Design the cutting lever of one-handed pruning shears for green wood up to 10 mm; 30,000 a year. It is carried all day, in wet and sap, and should be light.

Measure from the pivot axis: x to the handle's end, y to its back, z = 0 on the joint face, the other lever below.

- It turns on a 7.95 mm shank, in a 4.01 mm space between the other lever and a 13.5 mm washer.
- Shut, the other jaw's edge has radius 42.3 about (-31.5, -37.5). Its back runs through (-13, 15), (-25, 16) and (-61, 0) and must hide the cutting edge. From (-13, 15) to beside the pivot that back is straight, 11.3 mm from the pivot and facing 76 degrees from x; open, it faces 19.5 degrees and must clear this lever.
- Shut stop: plane y = 0, beyond x = 15.
- Open stop, at 56.5 degrees: a flat 11.3 mm from the pivot, facing -85.5 degrees from x.
- Spring tip, 2 mm wire, at (21.1, 8, 1.6), rocking 39 degrees: its end points 76 degrees from x when open and 115 when shut.
- When locked, a claw hooks behind the handle's end at x = 124 to 130, y = 21.
- Squeeze: 400 N at x = 95 against blocked jaws. Hardening: one unbroken zone.

A keen edge and a tough handle are wanted in one piece, so I forge it in O1 tool steel and harden only the skin of jaw, neck and shoulder. The bevel is roughed first, so that the final grind does not cut through that skin.

The edge is a single arc of 50.5 mm radius, which the wheel can follow in one sweep and which stays about 2 mm inside the other jaw's back. A 19 degree bevel on the 4 mm jaw is 11.6 mm wide.

The bore is 8 mm, 0.05 over the shank. The jaw's back is ground straight at 11.3 mm as the open stop. Behind the pivot the lever thickens to an 8 mm cheek with the shut stop and a 5 x 2.3 mm slot, in which the spring's tip rocks but hardly leans.

The grip is 15 mm wide and round-backed. A milled hollow of 6 mm radius saves roughly 30 g. The handle's end flares outward into the claw.

The model, in CadQuery:

```python
"""Blade half."""

from math import asin, atan2, cos, degrees, hypot, radians, sin, tan
import cadquery as cq

STROKE = 56.5  # from the open stop to the closed stop
JAW_T = 4
DRAFT, GRIP_DRAFT = 5, 7
SKIN = 0.3  # left on the forging where a face or an edge is ground
FLOOR_R = 0.5  # milled floors have round corners
STOP_X, STOP_R, NOTCH_X, NOTCH_Y, NOTCH_R = 11, 2, 15, 2.8, 7
RELIEF_W, RELIEF = 3, 0.3  # a groove at the foot of the step, where the wheel runs out
RUN_OUT_X, RUN_OUT = 30, 7  # where the ground flat starts to climb the handle, and its angle
SEAT_AT, SEAT_ANGLE = (19.4, 7.8, 1.7), -55  # the middle of its floor, and the way that it opens
SEAT_L, SEAT_W, SEAT_R = 5, 2.3, 1
BACK_R = 11.3  # from the pivot to the straight back of each jaw
BLADE_BACK, HOOK_BACK = -85.5, -76  # the way that this jaw's back and the other jaw's (HOOK) face, each measured on its own lever with y to that handle's back
STEP_GAP = 0.6  # the other jaw's back, as forged, stands off this lever's step when open
BACK_SKIN = 0.4  # the blade's back is the open stop, and is ground square by so much
WAIST, WAIST_R = (4.5, 8.7), 8  # where the handle's back sweeps into the jaw
BLADE_CENTRE, BLADE_R, BLADE_BEVEL = (-24, -36.6), 50.5, 19  # the edge is one arc
BLADE_HEEL, BLADE_TIP = 73.5, 137.5  # angles about the arc's centre; the plunge at the heel is square
BLADE_BACK_ENDS, BLADE_BACK_ROUND = (-11.5, 2.7), 16
BLADE_SPINE, BLADE_THROAT = (-39, -6.4), (-2.3, 11.2)
SHOULDER = [((17.5, -7), (-1.5, 9.9), 4.4, 2), ((20, -3.5), (4.3, 9.8), 4.4, 2.8), ((21.6, 0.5), (9.2, 12.1), 4.4, 4),
            ((22.8, 5.7), (14.8, 16), 4.4, 6), ((24.7, 9.8), (20, 19.5), 4.4, 7.5), ((27.8, 13), (24.8, 22.4), 4.4, 8),
            ((31.4, 14.9), (30.2, 24.8), 4.5, 8.2), ((36.5, 15.6), (36.5, 26), 5, 8.5), ((43, 14.9), (43.5, 25.4), 5.7, 8.5)]
BLADE_GRIP = ((54, 12.6, 23.2, 6.7), (67, 10.3, 20.5, 7.3), (81, 8.9, 18.7, 7.5), (95, 8.5, 17.9, 7.5), (107, 8.8, 18.1, 7.5),
              (115, 10, 18.5, 7.2), (121, 12.1, 18.9, 6.3), (126, 14.9, 19.4, 4.6), (129, 17.4, 20, 2.5), (130, 18.7, 19.9, 1))  # a flared tip holds the claw
FLUTE_R, FLUTE_LEAD_R, FLUTE_LEAD = 6, 12, 60  # the hollow of the inner side and the arcs on which it runs out
BLADE_FLUTE = [(45, 12.4), (90, 9.2), (128, 8.9)]
BORE = 8


def polar(r, angle, origin=(0, 0)):
    return origin[0] + r * cos(radians(angle)), origin[1] + r * sin(radians(angle))


def on_back(facing, along, off=0):
    """A point on a line that lies BACK_R + off from the pivot and faces that way."""
    return polar(along, facing + 90, polar(BACK_R + off, facing))


BLADE_STEP = (-HOOK_BACK - STROKE, STEP_GAP)


def d_section(inner, back, half_width, depth):
    """A D that stands across the joint plane: a drafted inner side, two rims and a round back."""
    across = back - inner
    lean, crest, end = half_width * tan(radians(GRIP_DRAFT)), across.Length - depth, across.Length
    rim = min(0.8, 0.7 * (crest - lean))
    wall_x, wall_z = lean * (1 - rim / half_width), half_width - rim
    return (
        cq.Workplane(cq.Plane(inner, across, across.cross(cq.Vector(0, 0, 1))))
        .lineTo(wall_x, wall_z)
        .bezier([(lean, half_width), (lean + rim, half_width)], includeCurrent=True)
        .lineTo(crest, half_width)
        .bezier([(crest + 0.55 * depth, half_width), (end, 0.55 * half_width), (end, 0)], includeCurrent=True)
        .bezier([(end, -0.55 * half_width), (crest + 0.55 * depth, -half_width), (crest, -half_width)], includeCurrent=True)
        .lineTo(lean + rim, -half_width)
        .bezier([(lean, -half_width), (wall_x, -wall_z)], includeCurrent=True)
        .close()
        .val()
    )


def d_loft(rows):
    """A smooth body through rows of D sections, with one more set between each two."""
    rows = [(cq.Vector(inner), cq.Vector(back), *sizes) for inner, back, *sizes in rows]
    before, after = ([a * 2 - b for a, b in zip(*pair)] for pair in (rows[:2], rows[:-3:-1]))
    padded, fine = [before, *rows, after], [rows[0]]
    for four in zip(padded, padded[1:], padded[2:], padded[3:]):
        fine += [[(b + c) * 0.5625 - (a + d) * 0.0625 for a, b, c, d in zip(*four)], four[2]]
    return cq.Solid.makeLoft([d_section(*row) for row in fine])


def handle(grip):
    rows = [((x, inner), (x, back), half_width, 0.8 * (back - inner)) for x, inner, back, half_width in grip]
    return cq.Workplane(obj=d_loft(SHOULDER + rows))


def flute_path(points):
    """The centre line of the hollow: one long arc that runs out of the metal at both ends."""
    arc = cq.Edge.makeThreePointArc(*(cq.Vector(point) for point in points))
    first, last = (degrees(atan2(t.y, t.x)) for t in (arc.tangentAt(0), arc.tangentAt(1)))
    chord = 2 * FLUTE_LEAD_R * sin(radians(FLUTE_LEAD / 2))
    return (
        cq.Workplane("XY")
        .moveTo(*polar(chord, first + 180 + FLUTE_LEAD / 2, points[0]))
        .radiusArc(points[0], FLUTE_LEAD_R)
        .threePointArc(points[1], points[2])
        .radiusArc(polar(chord, last - FLUTE_LEAD / 2, points[2]), FLUTE_LEAD_R)
        .wire()
        .val()
    )


def tangent_points(before, corner, after, radius):
    """Where a round of this radius leaves the two sides of a corner."""
    ways = [atan2(y - corner[1], x - corner[0]) for x, y in (before, after)]
    reach = radius / abs(tan((ways[0] - ways[1]) / 2))
    return [polar(reach, degrees(way), corner) for way in ways]


def blade_outline():
    """The jaw's outline along its back, round the pivot and through the cheek, to its throat and round the edge."""
    heel, tip = (polar(BLADE_R + SKIN, angle, BLADE_CENTRE) for angle in (BLADE_HEEL, BLADE_TIP))
    start, turn = (on_back(BLADE_BACK, end, BACK_SKIN) for end in BLADE_BACK_ENDS)
    back_round = tangent_points(start, turn, (NOTCH_X, NOTCH_Y), BLADE_BACK_ROUND)
    waist_round = tangent_points((NOTCH_X, WAIST[1]), WAIST, BLADE_THROAT, WAIST_R)
    return (
        cq.Workplane("XY")
        .moveTo(*start)
        .lineTo(*back_round[0])
        .tangentArcPoint(back_round[1], relative=False)
        .lineTo(NOTCH_X, NOTCH_Y)
        .lineTo(NOTCH_X, WAIST[1])
        .lineTo(*waist_round[0])
        .tangentArcPoint(waist_round[1], relative=False)
        .lineTo(*BLADE_THROAT)
        .lineTo(*heel)
        .radiusArc(tip, -BLADE_R - SKIN)
        .threePointArc(BLADE_SPINE, start)
        .close()
    )


# The cheek's step, from outside the handle to beyond the closed stop. The other jaw's back lies along it when open.
facing, off = BLADE_STEP
step_top = on_back(facing, 12, off)
corner = ((BACK_R + off - NOTCH_Y * sin(radians(facing))) / cos(radians(facing)), NOTCH_Y)
chord_angle = degrees(atan2(-NOTCH_Y, NOTCH_X - corner[0]))
half_arc = degrees(asin(hypot(NOTCH_X - corner[0], NOTCH_Y) / 2 / NOTCH_R))
notch_start, notch_end = chord_angle + 90 + half_arc, chord_angle + 90 - half_arc - 15
notch_centre = polar(-NOTCH_R, notch_start, corner)
step_end = polar(NOTCH_R, notch_end, notch_centre)

# the joint: the other jaw lies here
joint = (
    cq.Workplane("XY")
    .moveTo(*step_top)
    .lineTo(*corner)
    .radiusArc(step_end, NOTCH_R)
    .lineTo(NOTCH_X, -10)
    .lineTo(-5, -10)
    .lineTo(-5, 15)
    .close()
    .extrude(-2 * JAW_T)
)

jaw = blade_outline().extrude(JAW_T + SKIN, taper=DRAFT)

# the groove at the foot of the step, as a corner-radius mill takes it out
relief = (
    cq.Workplane("XY", origin=(0, 0, RELIEF))
    .moveTo(*step_top)
    .lineTo(*corner)
    .radiusArc(step_end, NOTCH_R)
    .lineTo(*polar(NOTCH_R - RELIEF_W, notch_end, notch_centre))
    .radiusArc(polar(NOTCH_R - RELIEF_W, notch_start, notch_centre), RELIEF_W - NOTCH_R)
    .radiusArc(polar(-RELIEF_W, facing, corner), RELIEF_W)
    .lineTo(*on_back(facing, 12, off - RELIEF_W))
    .close()
    .extrude(-12)
    .faces(">Z")
    .edges()
    .fillet(FLOOR_R)
)

# the closed stop
closed_stop = (
    cq.Workplane("XY", origin=(STOP_X, -15, 0))
    .box(RUN_OUT_X, 15, 4 * JAW_T, centered=(False, False, True))
    .edges("|Z")
    .fillet(STOP_R)
)

# the ground flats
top = polar(40, RUN_OUT, (RUN_OUT_X, JAW_T))
flat = (
    cq.Workplane("XZ")
    .polyline([(-70, JAW_T), (RUN_OUT_X, JAW_T), top, (-70, top[1])])
    .close()
    .extrude(30, both=True)
)

path = flute_path(BLADE_FLUTE)
flute = (
    cq.Workplane(cq.Plane(path.startPoint(), (0, 0, 1), path.tangentAt(0)))
    .circle(FLUTE_R)
    .sweep(path, transition="transformed")
)

# the spring's seat
seat = (
    cq.Workplane(cq.Plane(SEAT_AT, (0, 0, 1), polar(1, SEAT_ANGLE)))
    .placeSketch(cq.Sketch().rect(SEAT_W, SEAT_L).vertices().fillet(SEAT_R))
    .extrude(12)
)

# The wedge that the wheel takes off along the arc of the edge
foot_x, top_x = (BLADE_R - z / tan(radians(BLADE_BEVEL)) for z in (-1, JAW_T + 2))
bevel = (
    cq.Workplane(cq.Plane(BLADE_CENTRE, polar(1, BLADE_HEEL), polar(1, BLADE_HEEL - 90)))
    .polyline([(foot_x, -1), (top_x, JAW_T + 2), (foot_x, JAW_T + 2)])
    .close()
    .revolve(BLADE_TIP + 5 - BLADE_HEEL, (0, 0), (0, 1))
)

# the open stop
open_stop = (
    cq.Workplane("XY")
    .box(1, 4 * BACK_R, 4 * JAW_T, centered=(False, True, True))
    .translate((BACK_R, 0, 0))
    .rotate((0, 0, 0), (0, 0, 1), BLADE_BACK)
)

blade = (
    handle(BLADE_GRIP)
    .cut(joint)
    .union(jaw)
    .cut(relief)
    .cut(closed_stop)
    .cut(flat)
    .cut(flat.mirror("XY"))
    .cut(flute)
    .cut(seat)
    .cut(bevel)
    .cut(open_stop)
    .cut(cq.Workplane("XY").cylinder(4 * JAW_T, BORE / 2))
)

result = blade
```
